Four of these hold a robot's drill box 38 mm in front of its adapter plate, so that air lines and leads can pass between. They stand at y = ±70 and z = ±68 mm from the drill's axis. Both plates are 10 mm aluminium with 9 mm holes, and an M8 screw runs through the pair at each place. The whole tool weighs up to 20 kg, with its centre about 220 mm in front of the posts, and an air cylinder 66 mm below the axis pushes back with up to 750 N. The hammer's blows shake everything. Eighty a year; the tool's weight is limited.

I add up the worst post first. The tool's weight gives 43 N m, or up to 220 N a post when it hangs across a diagonal. The cylinder adds 190 N directly and 180 N through its offset. That makes about 590 N, which is nothing for any solid spacer.

What matters is that the joint stays tight under the hammer. The M8 screw is pulled up to some 10 kN, which the aluminium under its head and nut still bears, and the post must pass that into the plates without sinking in. At 32 mm outside and 9 mm bore, the end faces spread it to about 14 MPa. The wide faces also keep the box from rocking.

I turn the posts from 6061-T6 bar, because steel would weigh nearly three times as much. All four must be the same 38 mm long, with square ends, or the box would be clamped askew. The outer edges are broken by 0.5 mm.

CAD program (build123d, mm):

```python
"""Box post, on its own axis. Here z runs along the post, parallel to the drill's axis; the brief's z runs across it."""

import math
from functools import cache
from build123d import *

CLEAR = {3: 3.4, 4: 4.5, 5: 5.5, 6: 6.6, 8: 9, 10: 11, 12: 13.5, 16: 17.5, 20: 22}
ADAPTER_FACE_X = 262
BOX_X = (300, 710)
ADD = Mode.ADD
WAYS = {"X": Vector(1, 0, 0), "Y": Vector(0, 1, 0), "Z": Vector(0, 0, 1)}


def point(axis, h, u=0.0, v=0.0):
    """The point h along an axis; u and v are the other two coordinates, in x, y, z order."""
    return Vector({"X": (h, u, v), "Y": (u, h, v), "Z": (u, v, h)}[axis])


def outline(points, radius=0.0):
    """A face through corners (u, v) or (u, v, radius)."""
    corners, ends = [Vector(p[0], p[1]) for p in points], []
    for k, (p, here) in enumerate(zip(points, corners)):
        a, b = (corners[k - 1] - here).normalized(), (corners[(k + 1) % len(points)] - here).normalized()
        r, half = p[2] if len(p) > 2 else radius, math.radians(a.get_angle(b)) / 2
        ends.append((here + a * (r / math.tan(half)), here + (a + b).normalized() * (r / math.sin(half) - r), here + b * (r / math.tan(half))) if r else (here,))
    edges = []
    for here, after in zip(ends, ends[1:] + ends[:1]):
        if len(here) > 1:
            edges.append(Edge.make_three_point_arc(*here))
        if (after[0] - here[-1]).length > 1e-6:
            edges.append(Edge.make_line(here[-1], after[0]))
    return Face(Wire(edges))


def turned(axis, profile, spot=(0, 0), mode=ADD):
    """Revolves corners (radius, h) or (radius, h, fillet) about an axis."""
    origin, across = point(axis, 0, *spot), point(axis, 0, 1, 0)
    revolve(Plane(origin, across, across.cross(WAYS[axis])) * outline(profile), Axis(origin, WAYS[axis]), mode=mode)


def sleeve(outside, inside, length, edge=0.5):
    """A turned sleeve on z = 0, with broken outer edges."""
    with BuildPart() as ring:
        turned("Z", [(inside / 2, 0), (outside / 2 - edge, 0), (outside / 2, edge), (outside / 2, length - edge), (outside / 2 - edge, length), (inside / 2, length)])
    return ring.part


@cache
def make_box_post():
    return sleeve(32, CLEAR[8], BOX_X[0] - ADAPTER_FACE_X)


result = make_box_post()
```
